A dial gauge's zero is locked by finger and thumb with this screw. Distances are from the case's outer surface, along the screw's axis.
- Case: aluminium, M3 thread through a 6.75 mm wall. The gears lie behind it, so the screw must not come through.
- It pulls down a loose steel shoe: 3 mm thick, 11 mm across, 3.1 mm hole.
- The rotating bezel's edge runs 6 mm to one side of the axis and stands 3.5 mm above the case. Fingers must reach past it.
- Tightening torque 0.25 Nm, without tools; half a turn must free the shoe.
- Used many times a day with oily fingers, and must not rust.
- 3,000 a year.

With 0.25 Nm on an M3 thread the pull is about 0.25 / (0.2 × 0.003) = 420 N. The weakest section is the 2.3 mm relief under the head: 4.15 mm², so 100 MPa of tension. About half the torque also twists it: 16 × 125 Nmm / (π × 2.3³) = 52 MPa of shear, and √(100² + 3 × 52²) = 135 MPa together. Half-hard free-cutting brass yields at about 300 MPa and bears that, turns and knurls quickly, and is nickelled against wear and tarnish.

The head is 7.5 mm across, which leaves 2.2 mm to the bezel's edge and covers the shoe's hole well. It is 4.2 mm high. On the 3 mm shoe it reaches 7.2 mm above the case, so 3.7 mm stand clear of the bezel for the fingers. Thirty straight grooves, 0.25 mm deep, give grip with oil on them.

The shank is 8 mm long. Less the shoe, 5 mm enter the case, and the tip stops 1.75 mm before the inside. The 1 mm relief lets the thread run out before the head. Chamfers of 0.3 mm ease the start of the thread and the head's rim.

The part in FreeCAD (millimetres):

```python
"""Clamp screw. Origin under the head, 3 mm above the case's outer surface; z points away from the case."""

import FreeCAD as App
import Part
from FreeCAD import Vector

EDGE = 0.3
M3 = 3
NECK_L = 1
KNOB_D = 7.5
KNOB_L = 4.2
KNURLS = 30
KNURL_DEPTH = 0.25
CLAMP_SHANK = 8
CLAMP_NECK_D = 2.3


profile = Part.makePolygon([
    Vector(0, 0, -CLAMP_SHANK),
    Vector(M3 / 2 - EDGE, 0, -CLAMP_SHANK),
    Vector(M3 / 2, 0, -CLAMP_SHANK + EDGE),
    Vector(M3 / 2, 0, -NECK_L),
    Vector(CLAMP_NECK_D / 2, 0, -NECK_L),
    Vector(CLAMP_NECK_D / 2, 0, 0),
    Vector(KNOB_D / 2, 0, 0),
    Vector(KNOB_D / 2, 0, KNOB_L - EDGE),
    Vector(KNOB_D / 2 - EDGE, 0, KNOB_L),
    Vector(0, 0, KNOB_L),
    Vector(0, 0, -CLAMP_SHANK),
])
screw = Part.Face(profile).revolve(Vector(0, 0, 0), Vector(0, 0, 1), 360)

# straight knurl
square = Part.makePolygon([
    Vector(KNOB_D / 2 + KNURL_DEPTH, 0, 0),
    Vector(KNOB_D / 2, KNURL_DEPTH, 0),
    Vector(KNOB_D / 2 - KNURL_DEPTH, 0, 0),
    Vector(KNOB_D / 2, -KNURL_DEPTH, 0),
    Vector(KNOB_D / 2 + KNURL_DEPTH, 0, 0),
])
groove = Part.Face(square).extrude(Vector(0, 0, KNOB_L))
knurl = [
    groove.rotated(Vector(0, 0, 0), Vector(0, 0, 1), i * 360 / KNURLS)
    for i in range(KNURLS)
]

result = screw.cut(knurl)
Part.show(result)
```
